A fuse link's tag is bolted to a contact lug that is too thin to hold the bolt's thread. Your part backs the lug and provides that thread.

Measure from the axis of the M3 screw that passes through your part and pulls the lug against it. The lug runs from 4 mm outboard to 11 mm inboard and is 10 mm wide. The tag's screw is 4BA, 3.6 x 0.66 mm, 7.15 mm inboard. It is tightened to 1.2 N m and undone at every link change. It reaches 5.8 mm past the lug, the last 1.2 mm tapered, and the moulding behind has a 1.3 mm dimple for its tip.

The moulded pocket is 16.2 x 10.4 mm and must take the torque. Current passes directly from tag to lug. Make 200,000 a year.

A plain rectangle does everything here, so I saw it from 10 x 5 mm C360 brass bar, 15 mm long to match the lug. This brass taps cleanly. As the bar carries no current, it stays unplated.

The 5 mm thickness takes 4.6 mm of full thread before the screw's taper. At 1.2 N m the screw pulls about 1.2 / (0.2 x 0.0036) = 1,700 N. Over roughly half the thread's cylinder, 3.6 mm across and 4.6 mm long, that is about 65 MPa in shear, a comfortable level for repeated use. The screw's tip emerges by 0.8 mm, into the dimple.

The bar's long flat sides have up to 0.2 mm of play each in the pocket and lead the torque into it. The second hole is a plain 3.4 mm clearance for the M3 screw. Both holes go straight through, and are drilled in one jig.

CAD program (build123d, mm):

```python
"""Fork head. Backs the fork, and is tapped 4BA for the fuse screw, whose torque it leads into the carrier's flats."""

from build123d import *

TERMINAL_X = 29.4
M3_CLEAR = 3.4
LINK_CENTRES = 44.5
BA_D = 3.6
FORK_L = 15
HEAD_W = 10
HEAD_H = 5
LEG_W = 8
TAG_X = LINK_CENTRES / 2 - TERMINAL_X
HEAD_X = (LEG_W - FORK_L) / 2

with BuildPart() as head:
    with BuildSketch(), Locations((HEAD_X, 0)):
        Rectangle(FORK_L, HEAD_W)
    extrude(amount=HEAD_H)
    Hole(M3_CLEAR / 2)
    with Locations((TAG_X, 0)):
        Hole(BA_D / 2)

result = head.part
```
